Each flap and aileron of a drone is built in two halves, split at its middle hinge. This is the half with the control lever. Origin: hinge axis at the split; x from there along this half, y forward, z up.

- Fill the space up to a rib's face at x = 276. The part may warm by 40 K in the sun.
- Outside: a round nose of radius 9.8 about the hinge. The top falls aft at 9.3° and the underside rises at 3.5°, to an edge 1.8 thick at y = -80, z = -4.1.
- It turns on a 3 mm rod over 1.1 m long, pushed in blind from the wing's end, and clears a fixed lug 6 wide and 5 in radius at x = 0.
- Travel: 20° up, 60° down.
- A pushrod fork with a 3.4 mm gap and a 2 mm pin meets it at x = 14, y = -8, z = -18, with up to 150 N.
- The other half is glued on at x = 0. A loose 6 mm peg, 20 long, is glued in at y = -26, z = -1.3, and reaches 10 into each half.
- 96 a year.

A hollow wedge with a lever and a long bore would need a costly mould with slides, and 96 a year don't pay for one. I sinter it in PA12, then ream the fits and paint it.

The walls are 0.8 mm, with 1.2 mm webs making three cells and the last 6 mm of the tail solid. The peg's 6.2 mm hole runs through every web. Glue holds the peg in the solid end at the split, which is 5.4 mm thick; its tip stands free in the first cell.

Beside the lug, 12 mm of bore is reamed to 3.05 mm and carries the load. Farther out the bore is 3.4 mm, with 7 mm funnels at each web, so that the rod finds its way unseen.

The lever is 3 mm thick, on a solid rib of 4 mm. Its reamed pin hole bears 150 N / (3 x 2 mm²) = 25 MPa, which the nylon stands.

The half ends at x = 273.5. Warming by 40 K lengthens it by about 1.1 mm, and damp adds more, so the 2.5 mm gap keeps it from jamming on the rib.

The model, in FreeCAD:

```python
"""Flap horn half."""

import math
import FreeCAD as App
import Part
from FreeCAD import Vector

CHORD = 325
BAY = 580
NOSE_R, BELLY_DEPTH, TAIL_HALF = 10.8, 15.3, 0.88  # of the whole wing's section, whose plywood nose bends no tighter
GLUE = 0.1
FIT = 0.2
JOINT_RIB = 14
DOWEL = 6
HINGE_AT, HINGE_ROD, HINGE_BORE, HINGE_BUSH, HINGE_FUNNEL = 245, 3, 3.4, 12, 7
LINK_PLAY = 0.05  # of reamed holes on hinge rods and clevis pins
SURFACE_GAP = 2.5  # the gap to the ribs lets the nylon grow in sun and damp
FLAP_LENGTH = 2 * (BAY / 2 - JOINT_RIB - SURFACE_GAP)
SURFACE_WALL, SURFACE_TAIL, LUG, LUG_R, PEG_AT = 0.8, 6, 6, 5, (-26, -1.3)
HORN_X, HORN, HORN_THICK, CLEVIS_PIN = 14, (-8, -18), 3, 2


class Foil:
    """A wing section of tangent arcs and flats. A run is measured round it from the leading edge, over the top positive.

    A side is its steps (radius, slope at the arc's end, flat after it) and the radius that leads to the flat tail.
    A radius of None reaches the given depth.
    """

    def __init__(self, chord, upper, lower, tail=TAIL_HALF):
        self.chord, self.tail = chord, tail
        self.sides = {1: self.walk(*upper), -1: self.walk(*lower)}

    @staticmethod
    def step(station, height, slope, radius, length):
        if not radius:
            return station + length * math.cos(slope), height + length * math.sin(slope), slope
        end = slope - length / radius
        return station + radius * (math.sin(slope) - math.sin(end)), height + radius * (math.cos(end) - math.cos(slope)), end

    def walk(self, steps, tail_radius, depth=None):
        parts, run, here = [], 0, (0, 0, math.pi / 2)
        for radius, slope, flat in steps:
            radius = radius or (depth - here[1]) / (1 - math.cos(here[2]))
            for piece in ((radius, radius * (here[2] - math.radians(slope))), (0, flat)):
                parts.append((run, here, piece[0]))
                run, here = run + piece[1], self.step(*here, *piece)
        aft = self.chord - here[0] - tail_radius * math.sin(here[2])
        up = self.tail - here[1] + tail_radius * math.cos(here[2])
        turn = here[2] - math.atan2(up, aft) + math.asin(tail_radius / math.hypot(aft, up))
        return [*parts, (run, here, tail_radius), (run + tail_radius * turn, self.step(*here, tail_radius, tail_radius * turn), 0)]

    def at(self, run, inset=0):
        """y, z and the angle of the outward normal."""
        side = 1 if run >= 0 else -1
        start, here, radius = [part for part in self.sides[side] if part[0] <= abs(run)][-1]
        station, height, slope = self.step(*here, radius, abs(run) - start)
        return -station - inset * math.sin(slope), side * (height - inset * math.cos(slope)), side * (math.pi / 2 - slope)

    def run(self, side, station):
        low, high = 0, 2 * self.chord
        for _ in range(48):
            middle = (low + high) / 2
            if -self.at(side * middle)[0] < station:
                low = middle
            else:
                high = middle
        return side * low


WING = Foil(CHORD, ([(NOSE_R, 33, 2), (50, 13, 2), (240, 3, 18)], 700), ([(NOSE_R, 22, 2), (50, 7, 2), (None, 0, 44)], 150, BELLY_DEPTH))
TAIL = {side: WING.at(WING.run(side, CHORD)) for side in (-1, 1)}
OFF = {side: (TAIL[side][0] + HINGE_AT) * math.cos(TAIL[side][2]) + TAIL[side][1] * math.sin(TAIL[side][2]) for side in (-1, 1)}
HINGE_Z = (OFF[1] - OFF[-1]) / (math.sin(TAIL[1][2]) - math.sin(TAIL[-1][2]))
SURFACE_R = OFF[1] - HINGE_Z * math.sin(TAIL[1][2])

FAR = 2000
RIGHT = Vector(1, 0, 0)
LEFT = Vector(-1, 0, 0)


def rod(d, start, end, y=0, z=0):
    """A round bar along x."""
    return Part.makeCylinder(d / 2, end - start, Vector(start, y, z), RIGHT)


def around(middle, size):
    return middle - size / 2, middle + size / 2


def prism(face, start, end):
    """A section in y and z, drawn out along x."""
    return face.translated(Vector(start, 0, 0)).extrude(Vector(end - start, 0, 0))


def funnel(mouth, bore, x, way):
    """A lead-in of 45 degrees, from a place on the hinge axis."""
    return Part.makeCone(mouth / 2, bore / 2, (mouth - bore) / 2, Vector(x, 0, 0), way)


def surface_face(inset):
    """The section of a flap, aileron or elevator about its hinge."""
    radius, short = SURFACE_R - inset, SURFACE_TAIL * bool(inset)
    nose, tail = {}, {}
    for side in (-1, 1):
        nose[side] = Vector(0, radius * math.cos(TAIL[side][2]), radius * math.sin(TAIL[side][2]))
        y, z, _ = WING.at(WING.run(side, CHORD - short), inset)
        tail[side] = Vector(0, y + HINGE_AT, z - HINGE_Z)
    return Part.Face(Part.Wire([
        Part.Arc(nose[-1], Vector(0, radius, 0), nose[1]).toShape(),
        Part.LineSegment(nose[1], tail[1]).toShape(),
        Part.LineSegment(tail[1], tail[-1]).toShape(),
        Part.LineSegment(tail[-1], nose[-1]).toShape(),
    ]))


HINGE_GAP = LUG / 2 + 0.4

length = FLAP_LENGTH

first, cells, web = HINGE_GAP + 2, 3, 1.2
pitch = (length / 2 - first - 0.8) / cells
bush, lead = HINGE_GAP + HINGE_BUSH, (HINGE_FUNNEL - HINGE_BORE) / 2
guides = [(first + k * pitch - web / 2 - lead - 0.5, first + k * pitch - web / 2 + lead + 0.5) for k in range(1, cells)] + [(length / 2 - 2 * lead - 1, length / 2)]

part = prism(surface_face(0), GLUE / 2, length / 2)
hollows = Part.makeCompound([prism(surface_face(SURFACE_WALL), first + k * pitch, first + (k + 1) * pitch - web) for k in range(cells)])
hollows = hollows.cut(prism(surface_face(0), *around(HORN_X, HORN_THICK + 1)))  # a rib under the horn
part = part.cut(hollows)
part = part.fuse([rod(HINGE_FUNNEL + 1.6, *ends) for ends in ((HINGE_GAP, bush + lead), *guides)]).removeSplitter()
part = part.cut(Part.makeBox(HINGE_GAP, FAR + LUG_R + 2, 2 * FAR, Vector(0, -LUG_R - 2, -FAR)))
part = part.cut([rod(HINGE_ROD + LINK_PLAY, 0, bush + 1), rod(HINGE_BORE, bush + lead + 1, length), rod(DOWEL + FIT, 0, length, *PEG_AT)])
part = part.cut([funnel(HINGE_FUNNEL, HINGE_BORE, x, way) for ends in guides for x, way in zip(ends, (RIGHT, LEFT))])
part = part.cut([funnel(HINGE_ROD + 1.5, HINGE_ROD, HINGE_GAP, RIGHT), funnel(HINGE_FUNNEL, HINGE_ROD, bush + lead, LEFT)])

corners = [(HORN[0], 1.2 - SURFACE_R), (-32, 3 - SURFACE_R), (HORN[0] - 2, HORN[1] - 2), (HORN[0] + 3, HORN[1] + 1)]
outline = Part.makePolygon([Vector(0, y, z) for y, z in corners + corners[:1]])
ends = around(HORN_X, HORN_THICK)
horn = prism(Part.Face(outline), *ends).fuse(rod(2 * 3.4, *ends, *HORN))
horn = horn.cut(rod(CLEVIS_PIN + LINK_PLAY, ends[0] - 1, ends[1] + 1, *HORN))

result = part.fuse(horn).removeSplitter()
Part.show(result)
```
